This body of a small servo holds a motor below and gears above, and must keep their centres true. Measured from the middle of its lower seam, x along its length, it meets a 17 × 16 mm motor at x 10.25, whose front face is 15.0 high, with a 5 mm boss, a 1.6 mm locating hole 5 mm to the side and a 3.85 mm pinion reaching 18.8; two 1.5 mm gear pins at x 1.1 and 10.55, with feet at 15.6 and 20.6; and a ball bearing of 6 mm bore at x −10, resting at 20.6 and loaded sideways with 102 N. A 17 mm wheel turns round that bearing, a 15.9 mm wheel round the second pin, and a 15.65 mm wheel round the first, 17.2 to 18.3 high. Covers close both seams, the upper at 21.0, with four 2 mm screws on 35.5 × 15.3. A trimmer at height 6.0, its back at x −6.6, is set through the −x end. The lead leaves under it through a grommet, whose neck is 5.2 × 3.5 mm, centred 0.3 below the lower seam, and must be squeezed to 3.1 high to grip the lead. The control board, 16.8 mm wide, has its top 1.0 below that seam and must be held down. The body passes a 41.5 × 20.6 opening, can reach 100 °C inside before the controller stops the motor, and 100,000 are needed yearly.

Every gear centre depends on this part, so the motor seat, pin seats and bearing post belong in one piece. PA6-GF30 stays stiff at 100 °C, and injection moulding repeats the seats at this volume.

The body is 40.3 × 20.1 mm with 1.15 mm walls below a 1.2 mm deck. The pins press into 1.485 mm holes. The motor's boss enters a 5.05 mm seat, and a peg enters its locating hole.

The second pin stands almost over the motor pinion. A tower 7.4 mm across bridges the pinion, with 1.1 mm of roof under the pin.

The bearing slips on a 5.95 mm post, which is cored to keep its wall even. At the deck, 102 N × 5.25 mm bends it to about 21 MPa.

The rim is hollowed 0.3 mm clear of the 17 and 15.9 mm wheels, and the seam's lips stop there. Only the trimmer hole, 4.2 mm, needs a slide. The screw holes are cored from both ends and are narrowest where the cores meet.

CAD program (FreeCAD, mm):

```python
"""Middle case. Its zero is the middle of the lower seam; names that end in _Z are heights above the servo's floor, 5.3 mm lower."""

import math
import FreeCAD as App
import Part
from FreeCAD import Vector

CASE_L, CASE_W, CORNER_R = 40.3, 20.1, 1.0  # at the lower seam
DRAFT = 0.5
LOW_SEAM_Z = 5.3
HIGH_SEAM_Z = 26.3
TAPER = 2 * (HIGH_SEAM_Z - LOW_SEAM_Z) * math.tan(math.radians(DRAFT))
TOP_L = CASE_L - TAPER
TOP_W = CASE_W - TAPER
LEAD_IN = 0.3
ROOM_R, BLEND_R = 0.6, 0.35  # upright corners of the rooms, and blends at floors and roots
LIP_H, LIP_SKIRT, LIP_PLAY = 0.8, 0.65, 0.1  # stepped lips at both seams; the gear pins set the top cover within their play
LIP_L, LIP_W, LIP_GAP = 30, 10, 5.6  # their lengths on the sides and ends, and their gaps beside the large wheels
SCREW_PITCH_X, SCREW_PITCH_Y = 35.5, 15.3
SCREW_CLEAR_D = 2.2
COLUMN_R = 2.0  # corner columns round the screws
CORE_MEET_Z = 16  # the screw holes are narrowest here
WHEEL_2_TIP_D = 15.9
WHEEL_4_TIP_D = 17
OUTPUT_X, OUTPUT_CENTRES, PIN_CENTRES, MOTOR_CENTRES = -10, 11.1, 9.45, 9.15
CENTRE_X = OUTPUT_X + OUTPUT_CENTRES
END_X, MOTOR_X = CENTRE_X + PIN_CENTRES, CENTRE_X + MOTOR_CENTRES
FACE_1 = 1.1
FACE_2 = 1.5
WHEEL_GAP = 0.4
GEAR_1_Z = 22.5
GEAR_2_Z = GEAR_1_Z + FACE_1 + WHEEL_GAP
GEAR_4_Z = GEAR_2_Z + FACE_2 + WHEEL_GAP
THRUST_GAP = 0.05
THRUST_R = 1.7
RELIEF_1 = 0.3
CENTRE_PIN_L = 15
END_PIN_L = 10
PIN_TOP_Z = 35.9
PIN_PRESS_D = 1.485
BEARING_D = 6
BEARING_B = 2.5
BEARING_SLIP = 0.05
SHAFT_SHOULDER_R, BORE_SHOULDER_R = 3.3, 4.5
CASE_WALL, RIM_WALL = 1.15, 1.5
DECK_Z, DECK_T, RIB_T, DECK_RIB_Z = 21.9, 1.2, 0.9, 25.3
BAY_PLAY = 0.3  # the rim is hollowed round the output wheel and the wheel of gear 2
CENTRE_SEAT_Z, END_SEAT_Z = GEAR_1_Z + RELIEF_1 - THRUST_GAP, 28.1  # mouths of the pin seats
POST_TOP_Z, POST_CORE_R = GEAR_4_Z + BEARING_B, 2.1  # post of the lower bearing
TOWER_R, TOWER_ROOF_Z, TOWER_ROOM_Z, TOWER_POST_R = 3.7, 25.9, 24.8, 2.0
GEAR_1_ROOM_R, TOWER_SHUT_OFF = 8, 3  # gear 1 passes tower and post within this radius
POCKET_Z, POCKET_PLAY, POCKET_ANGLE = 13, 0.05, 45  # curved wall of the motor pocket
BOARD_RIB_X, BOARD_RIB_Y, BOARD_PLAY = -10, 7.4, 0.2
TRIM_HOLE_D = 4.2
BACKSTOP_Z = 14.3  # lower edge of the rib behind the trimmer
MOTOR_D = 17
MOTOR_L = 16
MOTOR_FACE_Z = 20.3
MOTOR_BOSS_D, MOTOR_BOSS_H = 5, 1.4
MOTOR_PEG_Y, MOTOR_PEG_D, MOTOR_PEG_H = 5, 1.6, 0.8
BOARD_T = 1.0
BOARD_Z = MOTOR_FACE_Z - MOTOR_L - BOARD_T
TRIM_X = -11.4
TRIM_H = 7
TRIM_T = 4.8
TRIM_Z = BOARD_Z + BOARD_T + TRIM_H
LEAD_Z = 5
NOTCH_W = 5.2
NOTCH_H = 3.1
NOTCH_R = 0.4
QUADRANTS = ((1, 1), (-1, 1), (-1, -1), (1, -1))
UP = Vector(0, 0, 1)


def tan(degrees):
    return math.tan(math.radians(degrees))


def joined(runs):
    """A closed wire through runs of one point (a sharp corner) or three points (an arc), with lines between them."""
    edges = []
    for run, following in zip(runs, runs[1:] + runs[:1]):
        if len(run) == 3:
            edges.append(Part.Arc(*run).toShape())
        if run[-1].distanceToPoint(following[0]) > 1e-6:
            edges.append(Part.makeLine(run[-1], following[0]))
    return Part.Wire(edges)


def outline(arcs, inset, z):
    """A wire at z from tangent arcs (x, y, radius, start, end), moved in by inset; hollow arcs have negative radii, and the angles are those of the outward normal."""
    runs = []
    for x, y, r, start, end in arcs:
        angles = [math.radians(a) for a in (start, (start + end) / 2, end)]
        runs.append([Vector(x + (r - inset) * math.cos(a), y + (r - inset) * math.sin(a), z) for a in angles])
    return joined(runs)


def blended(solid, z, radius):
    """A solid with the edges of its flat face at z rounded."""
    return solid.makeFillet(radius, [e for e in solid.Edges if all(abs(v.Z - z) < 0.001 for v in e.Vertexes)])


def drafted(arcs, z, far_z, blend=0):
    """A prism from z to far_z, its sides leaning in by the draft angle, its far edges rounded by blend."""
    inset = abs(far_z - z) * tan(DRAFT)
    solid = Part.makeLoft([outline(arcs, 0, z), outline(arcs, inset, far_z)], True, True)
    return blended(solid, far_z, blend) if blend else solid


def block(x1, x2, y1, y2, *levels):
    """A block with flat sides through levels (height, inset)."""
    wires = []
    for z, i in levels:
        wires.append(Part.makePolygon([
            Vector(x1 + i, y1 + i, z), Vector(x2 - i, y1 + i, z), Vector(x2 - i, y2 - i, z),
            Vector(x1 + i, y2 - i, z), Vector(x1 + i, y1 + i, z)]))
    return Part.makeLoft(wires, True, True)


def drafted_block(x1, x2, y1, y2, z, far_z):
    return block(x1, x2, y1, y2, (z, 0), (far_z, abs(far_z - z) * tan(DRAFT)))


def spun(x, base, corners):
    """A solid of revolution about the upright axis at x, from corners (radius, height) or (radius, height, blend); base is the piece's own zero."""
    points = [Vector(x + r, 0, z - base) for r, z, *_ in corners]
    runs = []
    for i, (_, _, *blend) in enumerate(corners):
        point = points[i]
        if blend:
            r = blend[0]
            before = (points[i - 1] - point).normalize()
            after = (points[(i + 1) % len(points)] - point).normalize()
            half = before.getAngle(after) / 2
            middle = (before + after).normalize()
            reach = r / math.tan(half)
            runs.append([point + before * reach, point + middle * (r / math.sin(half) - r), point + after * reach])
        else:
            runs.append([point])
    return Part.Face(joined(runs)).revolve(Vector(x, 0, 0), UP, 360)


def room(length, width, column_r=COLUMN_R, corner_r=ROOM_R):
    """The plan of a room between the four corner columns, three arcs to a corner."""
    screw_x, screw_y = SCREW_PITCH_X / 2, SCREW_PITCH_Y / 2
    arcs = []
    for i, (sx, sy) in enumerate(QUADRANTS):
        a = 90 * i
        end = (sx * (length / 2 - corner_r), sy * (screw_y - column_r - corner_r), corner_r, a, a + 90)
        column = (sx * screw_x, sy * screw_y, -column_r, a + 90, a)
        side = (sx * (screw_x - column_r - corner_r), sy * (width / 2 - corner_r), corner_r, a, a + 90)
        arcs += [end, column, side] if i % 2 == 0 else [side, column, end]
    return arcs


def bay(x, tip_d, angle, wall):
    """The arcs of a wheel's bay in the side that faces angle, at the distance wall from the wheel's axis."""
    r = tip_d / 2 + BAY_PLAY
    reach = r + ROOM_R
    turn = math.degrees(math.acos((wall + ROOM_R) / reach))
    first, last = math.radians(angle - turn), math.radians(angle + turn)
    return [
        (x + reach * math.cos(first), reach * math.sin(first), -ROOM_R, angle, angle - turn),
        (x, 0, r, angle - turn, angle + turn),
        (x + reach * math.cos(last), reach * math.sin(last), -ROOM_R, angle + turn, angle)]


def pin_hole(x, base, d, mouth, floor):
    """A blind seat for a gear pin, with its lead-in."""
    lead = math.copysign(LEAD_IN, floor - mouth)
    return spun(x, base, [(0, mouth), (d / 2 + LEAD_IN / 2, mouth), (d / 2, mouth + lead), (d / 2, floor), (0, floor)])


def pinion_well():
    """The seat of the motor's boss and the room of its pinion, in the middle case."""
    r, seat_top = (MOTOR_BOSS_D + POCKET_PLAY) / 2, MOTOR_FACE_Z + MOTOR_BOSS_H
    return spun(MOTOR_X, LOW_SEAM_Z, [
        (0, MOTOR_FACE_Z), (r + LEAD_IN, MOTOR_FACE_Z), (r, MOTOR_FACE_Z + LEAD_IN), (r, seat_top),
        (r - (TOWER_ROOM_Z - seat_top) * tan(TOWER_SHUT_OFF), TOWER_ROOM_Z), (0, TOWER_ROOM_Z)])


base = LOW_SEAM_Z
height, deck, under, face = HIGH_SEAM_Z - base, DECK_Z - base, DECK_Z - DECK_T - base, MOTOR_FACE_Z - base
pocket_r, post_r = MOTOR_D / 2 + POCKET_PLAY, (BEARING_D - BEARING_SLIP) / 2
case = drafted([(sx * (CASE_L / 2 - CORNER_R), sy * (CASE_W / 2 - CORNER_R), CORNER_R, 90 * i, 90 * i + 90)
                for i, (sx, sy) in enumerate(QUADRANTS)], 0, height)

# lips
lip_x, lip_y = TOP_L / 2 - LIP_SKIRT - LIP_PLAY, TOP_W / 2 - LIP_SKIRT - LIP_PLAY
levels = (height, 0), (height + LIP_H - LEAD_IN / 2, 0), (height + LIP_H, LEAD_IN)
case = case.fuse([
    block(-LIP_L / 2, LIP_L / 2, -lip_y, lip_y, *levels),
    block(-lip_x, lip_x, -LIP_W / 2, LIP_W / 2, *levels)]).removeSplitter()

# above the deck
well_l, well_w = TOP_L - 2 * RIM_WALL, TOP_W - 2 * RIM_WALL
plan = room(well_l, well_w)
well = (plan[:3] + bay(OUTPUT_X, WHEEL_4_TIP_D, 90, well_w / 2)
        + plan[3:6] + bay(OUTPUT_X, WHEEL_4_TIP_D, 180, well_l / 2 + OUTPUT_X)
        + plan[6:9] + bay(OUTPUT_X, WHEEL_4_TIP_D, 270, well_w / 2)
        + plan[9:] + bay(END_X, WHEEL_2_TIP_D, 360, well_l / 2 - END_X))
case = case.cut(drafted(well, height + LIP_H, deck, BLEND_R))

# the lips stop short of the wheels' bays
case = case.cut([
    Part.makeBox(CASE_L, LIP_GAP, LIP_H, Vector(-CASE_L / 2, -LIP_GAP / 2, height)),
    Part.makeBox(LIP_GAP, CASE_W, LIP_H, Vector(OUTPUT_X - LIP_GAP / 2, -CASE_W / 2, height))])

# for motor and trimmer
case = case.cut(drafted(room(CASE_L - 2 * CASE_WALL, CASE_W - 2 * CASE_WALL), 0, under, BLEND_R))

# rebate for the bottom cover's lips
rebate_l, rebate_w, arm_w = LIP_L + 2 * LIP_PLAY, CASE_W - 2 * LIP_SKIRT, LIP_W + 2 * LIP_PLAY
case = case.cut([
    Part.makeBox(rebate_l, rebate_w, LIP_H + 0.1, Vector(-rebate_l / 2, -rebate_w / 2, 0)),
    Part.makeBox(CASE_L / 2 - LIP_SKIRT, arm_w, LIP_H + 0.1, Vector(0, -arm_w / 2, 0))])

# Under the deck
tie_x = MOTOR_X - pocket_r * math.cos(math.radians(POCKET_ANGLE))
tie_w = CASE_W - CASE_WALL
pocket_end = POCKET_Z - base
pocket_h = under - pocket_end
lean = pocket_h * tan(DRAFT)
foot = Vector(MOTOR_X, 0, pocket_end)
pocket = Part.makeCone(pocket_r + CASE_WALL - lean, pocket_r + CASE_WALL, pocket_h, foot)
pocket = pocket.common(Part.makeBox(CASE_L, CASE_L, pocket_h, Vector(tie_x - CASE_WALL / 2 - CASE_L, -CASE_L / 2, pocket_end)))
pocket = pocket.fuse(drafted_block(tie_x - CASE_WALL, tie_x, -tie_w / 2, tie_w / 2, under, pocket_end))
pocket = pocket.cut(Part.makeCone(pocket_r + lean, pocket_r, pocket_h, foot)).removeSplitter()
case = case.fuse(pocket).removeSplitter()

# takes the screwdriver's push off the trimmer's legs
back = TRIM_X + TRIM_T + BOARD_PLAY
backstop = drafted_block(back, MOTOR_X - pocket_r - CASE_WALL / 2, -CASE_WALL / 2, CASE_WALL / 2, under, BACKSTOP_Z - base)
case = case.fuse(blended(backstop, BACKSTOP_Z - base, BLEND_R)).removeSplitter()

# seat of the motor's face, and the foot of the centre pin
slot_w, seat_h = MOTOR_PEG_D + RIB_T, under - face
case = case.fuse([
    Part.makeCylinder(MOTOR_BOSS_D / 2 + CASE_WALL, seat_h, Vector(MOTOR_X, 0, face)),
    Part.makeBox(slot_w, 2 * MOTOR_PEG_Y, seat_h, Vector(MOTOR_X - slot_w / 2, -MOTOR_PEG_Y, face)),
    Part.makeCylinder(slot_w / 2, seat_h, Vector(MOTOR_X, -MOTOR_PEG_Y, face)),
    Part.makeCylinder(slot_w / 2, seat_h, Vector(MOTOR_X, MOTOR_PEG_Y, face)),
    Part.makeCylinder(THRUST_R + 0.1, seat_h, Vector(CENTRE_X, 0, face))]).removeSplitter()

# peg against the motor's turning
case = case.fuse(Part.makeCone(
    MOTOR_PEG_D / 2 - 0.2, MOTOR_PEG_D / 2 - 0.05, MOTOR_PEG_H, Vector(MOTOR_X, MOTOR_PEG_Y, face - MOTOR_PEG_H)))

rib_end, finger_end = LIP_H + LEAD_IN, BOARD_Z + BOARD_T + BOARD_PLAY - base
for side in (-1, 1):  # ribs whose fingers hold the board down
    rib_y, rib_w = side * (BOARD_RIB_Y + 0.9), CASE_WALL + 0.1
    rib = drafted_block(BOARD_RIB_X - rib_w / 2, BOARD_RIB_X + rib_w / 2, rib_y - 1.1, rib_y + 1.1, under, rib_end)
    finger = Part.makeBox(RIB_T, 1.1, rib_end - finger_end,
                          Vector(BOARD_RIB_X - RIB_T / 2, side * (BOARD_RIB_Y + 0.55) - 0.55, finger_end))
    case = case.fuse([rib, finger]).removeSplitter()

# On the deck
rib_l, rib_w, rib_h = TOP_L / 2 + OUTPUT_X - RIM_WALL / 2, TOP_W - RIM_WALL, DECK_RIB_Z - DECK_Z
case = case.fuse([
    Part.makeBox(RIB_T, rib_w, rib_h, Vector(OUTPUT_X - RIB_T / 2, -rib_w / 2, deck)),
    Part.makeBox(rib_l, RIB_T, rib_h, Vector(OUTPUT_X - rib_l, -RIB_T / 2, deck))]).removeSplitter()
case = case.fuse(spun(OUTPUT_X, base, [  # post of the lower bearing
    (0, DECK_Z - DECK_T), (BORE_SHOULDER_R, DECK_Z - DECK_T), (BORE_SHOULDER_R, DECK_Z), (SHAFT_SHOULDER_R + 0.05, DECK_Z, BLEND_R),
    (SHAFT_SHOULDER_R, GEAR_4_Z), (post_r, GEAR_4_Z), (post_r, POST_TOP_Z - LEAD_IN), (post_r - LEAD_IN, POST_TOP_Z), (0, POST_TOP_Z)])).removeSplitter()
case = case.cut(spun(OUTPUT_X, base, [
    (0, DECK_Z - DECK_T), (POST_CORE_R, DECK_Z - DECK_T), (POST_CORE_R - 0.2, POST_TOP_Z - DECK_T, ROOM_R), (0, POST_TOP_Z - DECK_T)]))

# tower over the motor pinion
case = case.fuse([
    Part.makeCone(TOWER_R, TOWER_R - 0.1, TOWER_ROOF_Z - DECK_Z, Vector(END_X, 0, deck)),
    Part.makeCone(TOWER_POST_R + 0.15, TOWER_POST_R, END_SEAT_Z - DECK_Z, Vector(END_X, 0, deck))]).removeSplitter()
case = case.cut(Part.makeCone(GEAR_1_ROOM_R, GEAR_1_ROOM_R + 0.06, END_SEAT_Z - DECK_Z, Vector(CENTRE_X, 0, deck)))
case = case.fuse(Part.makeCylinder(THRUST_R, CENTRE_SEAT_Z - DECK_Z, Vector(CENTRE_X, 0, deck))).removeSplitter()
case = case.cut(pinion_well())
case = case.cut(pin_hole(CENTRE_X, base, PIN_PRESS_D, CENTRE_SEAT_Z, PIN_TOP_Z - CENTRE_PIN_L))
case = case.cut(pin_hole(END_X, base, PIN_PRESS_D, END_SEAT_Z, PIN_TOP_Z - END_PIN_L))

r, below, above = SCREW_CLEAR_D / 2, CORE_MEET_Z - base, HIGH_SEAM_Z - CORE_MEET_Z
for sx, sy in QUADRANTS:
    x, y = sx * SCREW_PITCH_X / 2, sy * SCREW_PITCH_Y / 2
    case = case.cut(Part.makeCone(r + below * tan(DRAFT), r, below, Vector(x, y, 0)))
    case = case.cut(Part.makeCone(r, r + above * tan(DRAFT), above, Vector(x, y, below)))

# trimmer hole and the grommet's notch
trim_hole = Part.makeCylinder(TRIM_HOLE_D / 2, 2 * CASE_WALL, Vector(-CASE_L / 2, 0, TRIM_Z - base), Vector(1, 0, 0))
notch = Part.makeBox(2 * CASE_WALL, NOTCH_W, NOTCH_H, Vector(-CASE_L / 2, -NOTCH_W / 2, LEAD_Z - base - NOTCH_H / 2))
notch = notch.makeFillet(NOTCH_R, [e for e in notch.Edges if e.BoundBox.XLength > CASE_WALL])
case = case.cut([trim_hole, notch])

result = case.removeSplitter()
Part.show(result)
```
